The first segment of a powered prosthetic digit swings on a fixed pin, carried by two lugs of aluminium 7075-T6. Each lug needs a bearing.

Positions are measured along the pin from the digit's middle plane:
- lug from 3.8 to 6.0 mm, bored 4.0 mm, with only 1 mm of metal round the bore at its thinnest;
- hardened steel pin, 3 mm, ground;
- face of a steel wheel hub at 3.6 mm, inward;
- face of an aluminium cheek at 6.2 mm, outward.

The lug must never rub on either face. The digit swings through 90° at up to 85°/s. At rest, a bag hung on the finger puts up to 410 N on each bearing. Grease is applied once, at assembly. Each hand has three digits with two bearings each: 1,500 a year.

The load is high and the motion slow, on a hard pin with little grease. Phosphor bronze suits that, and a plain sleeve is turned from bar.

Length does two jobs here. At 2.5 mm the sleeve is 0.3 mm longer than the lug is thick. Set to stand out 0.15 mm on each side, it meets the hub and the cheek first, with 0.05 mm of play at each, and the aluminium lug touches neither. No separate thrust washers are needed.

The outside is 4.03 mm, a press of 0.03 mm. That is heavy for 4 mm, but the lug's thin rim bears it: bush and lug press on each other with about 103 MPa, which stretches a rim of 2 mm inner and 3 mm outer radius to 103 × (3² + 2²) / (3² − 2²) = 268 MPa, and 7075-T6 yields at about 500 MPa. The bush is the weaker of the two: at its bore the same pressure makes 103 × 2 × 2² / (2² − 1.53²) = 497 MPa, and hard-drawn phosphor bronze yields at about 400 MPa, so the bore takes a lasting set. The bore is 3.06 mm; pressing in closes it by about half of its play and leaves a close running fit. As the set varies with the bar, each bore is tried with a pin after pressing, and reamed to 3.03 mm if it is tight. Outer edges have 0.15 mm chamfers to start the press.

At rest the bag gives 410 N / (3 × 2.5 mm) = 55 MPa on the bore.

The model, in CadQuery:

```python
"""Knuckle bush. Z runs outward along the pin; z = 0 is the bush's inner end, 3.65 mm from the digit's middle plane."""

import cadquery as cq

EDGE_BREAK = 0.15
BUSH_PLAY = 0.06
PRESS = 0.03
SPINDLE_D = 3
BUSH_D = 4
BUSH_L = 2.5


def sleeve(outer, bore, length, edge=EDGE_BREAK):
    part = cq.Workplane("XY").circle(outer / 2).extrude(length)
    if edge:
        part = part.edges("%CIRCLE").chamfer(edge)
    if bore:
        part = part.cut(cq.Workplane("XY").circle(bore / 2).extrude(length))
    return part


def make_knuckle_bush():
    return sleeve(BUSH_D + PRESS, SPINDLE_D + BUSH_PLAY, BUSH_L)


result = make_knuckle_bush()
```
